- A switch that measures tool length stands out in front of a machine pedestal; this part carries it.
- Measure from the centre of the front face of the mounting flange, which is 90 mm wide, 110 mm high and has a 24 mm cable hole in its middle. The arm starts at that face.
- The switch screws into a boss, 34 × 34 mm. The boss's centre is 355 mm out, and its underside 25 mm above the datum.
- The switch's lead comes through the flange and must reach the boss from below, out of the chips' way.
- A tool presses down on the switch with up to 20 N. The arm should give less than 0.01 mm.
- A 2 mm plate will close the free end.
- Yearly need: 20.

The lead wants a closed way from flange to boss, and the switch wants a stiff support. A square tube does both. I use 50 × 50 × 4 mm S235, sawn to 400 mm.

At 355 mm, 20 N bends it by 20 × 355³ / (3 × 210,000 × 237,400) = 0.006 mm, with the rounded corners taken off the section. Its top is 25 mm above the axis, where the boss needs it. Between the 8 mm corner radii the flat is 34 mm wide, so the boss sits fully on it.

An 11 mm hole in the top wall, under the boss, lets the lead up. It is drilled in a jig before the arm is welded and painted.

Both side walls stay whole. A 13.5 mm hole across them, 25 mm from the free end, would stay open 20 mm beyond the boss's centre, and let chips in to the lead. Nothing needs fixing there.

CAD program (OpenSCAD, mm):

```openscad
// Setter arm.

$fn = 96;

CLEAR_10 = 11;
COLUMN = 350;
PEDESTAL_YS = [5850, 6200];
SETTER_TUBE = 50;
SETTER_WALL = 4;
SETTER_L = 400;
SETTER_PLATE = [90, 110, 10];
RAM_Y = 5300;

SETTER_ROOT = PEDESTAL_YS[0] - COLUMN / 2 - 2 * SETTER_PLATE[2];

eps = 0.01;

module rounded_rectangle(w, h, r) {
    offset(r = r)
        square([w - 2 * r, h - 2 * r], center = true);
}

module box_section(w, h, wall) {
    difference() {
        rounded_rectangle(w, h, 2 * wall);
        rounded_rectangle(w - 2 * wall, h - 2 * wall, wall);
    }
}

difference() {
    rotate([90, 0, 0])
        linear_extrude(SETTER_L)
            box_section(SETTER_TUBE, SETTER_TUBE, SETTER_WALL);

    translate([0, RAM_Y - SETTER_ROOT, SETTER_TUBE / 2 - SETTER_WALL - eps])
        cylinder(d = CLEAR_10, h = SETTER_WALL + 2 * eps);
}
```
